- Ties the front and rear posts of a lamp tower together at the top; at the foot it lies between them, screwed to the deck, and holds boards and gear. One design for all four places.
- Datum: one end of the part.
- Posts: 40 by 40 mm, with facing sides 760 mm apart. The part's outer faces must be flush with theirs.
- Corner plates lap three of the four ends at the top, with M8 screws 20 and 60 mm in. The fourth has a bracket below it, with one M8 screw 20 mm in.
- Deck below, at the foot: M8 screws at 80, 380 and 680 mm.
- Lamp boards at the side: M8 at 130 mm, and at the foot also at 630 mm.
- Power strip on top: M5 at 133 and 447 mm. Sensors, also M5, will be moved about during trials.
- Load: 150 N sideways at mid-span; a harder push would overturn the robot.
- Indoors, near UV-C lamps.
- 80 a year.

Fixings arrive on several faces, in two thread sizes, and some will move. Drilled tube would need a different hole pattern for each place and new holes after each trial. A 40 mm slotted profile takes a sliding nut anywhere on all four faces, so one plain length serves all four places.

The part is sawn to 760 mm from anodised 6063-T6 stock and needs no other work. Its section matches the posts, which makes the faces flush.

- **Slots:** 8.2 mm wide at the mouth, under lips 4.3 mm thick, for M8 or M5 nuts.
- **Core:** a 6.8 mm hole runs through it and stays untapped here.
- **Strength:** 150 N at mid-span gives 150 × 760 / 4 = 28.5 Nm. The section modulus is about 5,600 mm³, so the stress is about 5 MPa.

Metal also stands the lamps' UV-C, which would embrittle most plastics.

The model, in CadQuery:

```python
"""Long rail."""

import math
import cadquery as cq

PROFILE, SLOT_W, SLOT_LIP, SLOT_DEPTH, CORE_D = 40, 8.2, 4.3, 12.2, 6.8  # 40 series, slot 8
HALF = PROFILE / 2
POST_Y = 400
LONG_L = 2 * POST_Y - PROFILE


def profile_section():
    """Outline and voids of the slotted profile, as lists of corners."""
    under, floor = HALF - SLOT_LIP, HALF - SLOT_DEPTH
    slot = [(HALF, SLOT_W / 2), (under, SLOT_W / 2), (under, 10), (12.4, 10), (floor, 5.4)]
    corner = [(HALF - 3 + 3 * math.cos(a), HALF - 3 + 3 * math.sin(a)) for a in (math.radians(30 * k) for k in range(4))]
    side = [(u, -v) for u, v in slot] + slot[::-1] + corner
    void = [(12, 12), (17.5, 12), (17.5, 17.5), (12, 17.5)]
    turns = [(1, 0), (0, 1), (-1, 0), (0, -1)]
    spun = lambda points, c, s: [(u * c - v * s, u * s + v * c) for u, v in points]
    return [p for turn in turns for p in spun(side, *turn)], [spun(void, *turn) for turn in turns]


outline, voids = profile_section()
section = cq.Workplane("XY").polyline(outline).close()
for void in voids:
    section = section.polyline(void).close()

result = section.moveTo(0, 0).circle(CORE_D / 2).extrude(LONG_L)
```
